Four spacers hold the decks of a quadcopter 25 mm apart, two at the nose and two at the tail. Please design the spacer, one type for all four places.

An M3 screw enters from each end: 5 mm deep from below, and up to 6 mm from above. At the nose, an upright plate stands 3.5 mm from the spacer's axis. At the tail, a soft sleeve slides over the full length; its bore tapers from 6.2 mm at the foot to 5.74 mm at the top, and should end up snug.

The battery presses on the upper deck with 55 N in a pull-out; assume that one spacer may take half. Crashes add side knocks. Every gram counts. The craft is used outdoors, and 12,000 spacers are needed a year.

A round part in this number is bar work: turned from 6061-T6 aluminium, tapped at both ends and anodised against weather.

The ends are 5.8 mm across. That clears the plate at the nose, 3.5 mm from the axis, by 0.6 mm, and fills the sleeve at the tail with a 0.06 mm squeeze at the top. Threads are 7 mm deep, so the longest screw, at 6 mm, never bottoms.

A 2.5 mm hole runs right through, and between the threads the outside is waisted to 4.2 mm. The waist takes off about 0.45 g. The weakest section is where the thread meets the waist: 6.8 mm², so 27.5 N gives 4 MPa. Side knocks set the size, not the battery. Tapers 2 mm long lead into the waist, and small chamfers at the ends start the screws.

The model, in OpenSCAD:

```openscad
// Long standoff.

$fn = 96;

DECK_GAP = 25;
POST_D = 5.8;
POST_WAIST = 4.2;
POST_END = 5;
POST_TAPER = 2;
POST_CHAMFER = 0.3;
POST_THREAD = 7;
M3_CORE = 2.5;

// A round piece from its half section (radius, z).
module turned(profile) {
    rotate_extrude() polygon(profile);
}

length = DECK_GAP;

r = POST_D / 2;
w = POST_WAIST / 2;
c = POST_CHAMFER;
half = [
    [M3_CORE / 2, POST_THREAD],
    [1.5, POST_THREAD],
    [1.5, 0.2],
    [1.7, 0],
    [r - c, 0],
    [r, c],
    [r, POST_END],
    [w, POST_END + POST_TAPER]
];

module post() {
    turned(concat(
        half,
        [for (i = [len(half) - 1 : -1 : 0]) [half[i][0], length - half[i][1]]]
    ));
}

post();
```
